The crown joins the two legs of a robot's front fork to its steerer. Heights are above the ground, with the steering axis as centre.

- Steerer: 25 mm across, with a 31 mm collar that rests on the crown at height 436.
- Legs: steel tubes, 22.2 mm outside, centred 44 mm to each side.
- The tyre's top is at 410, the fixed bearing head's underside at 437.
- A fixed rubber buffer, 15 mm across, stands 60.3 mm behind the axis and reaches from 425.5 to 438.5. It must meet the crown's flat side when the fork has turned 65 degrees either way.
- Over a sill the wheel pushes up with 555 N, and back with 180 N at height 205. The steering gives 12 N m.
- One fork a year, not to be taken apart.

The buffer fixes the outline. For contact at 65 degrees the side must lie 60.3 x cos 65° - 7.5 = 18 mm from the axis, so the crown is 36 mm wide. Contact falls 54.7 mm out along that side. With a length of 120 mm and 4 mm corners, the flat runs to 56 mm and just takes it.

At 16 mm thick it leaves 10 mm above the tyre. At the weakest section, beside the steerer, the upward push gives 278 N x 44 mm / 465 mm³ = 26 MPa, which leaves S355 ample strength for the twist from the backward push.

S355 welds well to tube and steerer, which makes the fork one piece. The holes are 22.4 and 25.1 mm, so the parts slide in. The collar squares the steerer, but 0.15 mm of play over 16 mm lets a leg stray 2 mm at the height of the axle, so a jig must hold the legs square for welding. Outline and holes are milled from bar in one set-up, which keeps the three holes in line.

The model, in FreeCAD:

```python
"""Fork crown. z = 0 is its underside, 420 above the ground; the steering axis is x = y = 0, and the legs lie along y."""

import FreeCAD as App
import Part
from FreeCAD import Vector

SIDES = (-1, 1)  # right, left
LEG_AT = 44
LEG_D = 22.225
CROWN = (36, 120, 16)
CROWN_CORNER = 4
HEAD_BEARING = (25, 47, 12)
LEG_HOLE, STEERER_HOLE = LEG_D + 0.15, HEAD_BEARING[0] + 0.1


def holes(shape, points, d, depth=30):
    """Holes at the points of the XY plane, which reach depth to either side of it."""
    return shape.cut([Part.makeCylinder(d / 2, 2 * depth, Vector(x, y, -depth)) for x, y in points])


crown = Part.makeBox(*CROWN, Vector(-CROWN[0] / 2, -CROWN[1] / 2, 0))
upright = [e for e in crown.Edges if abs(e.BoundBox.ZLength - CROWN[2]) < 0.01]
crown = crown.makeFillet(CROWN_CORNER, upright)
crown = holes(crown, [(0, s * LEG_AT) for s in SIDES], LEG_HOLE)
crown = holes(crown, [(0, 0)], STEERER_HOLE)

result = crown
Part.show(result)
```
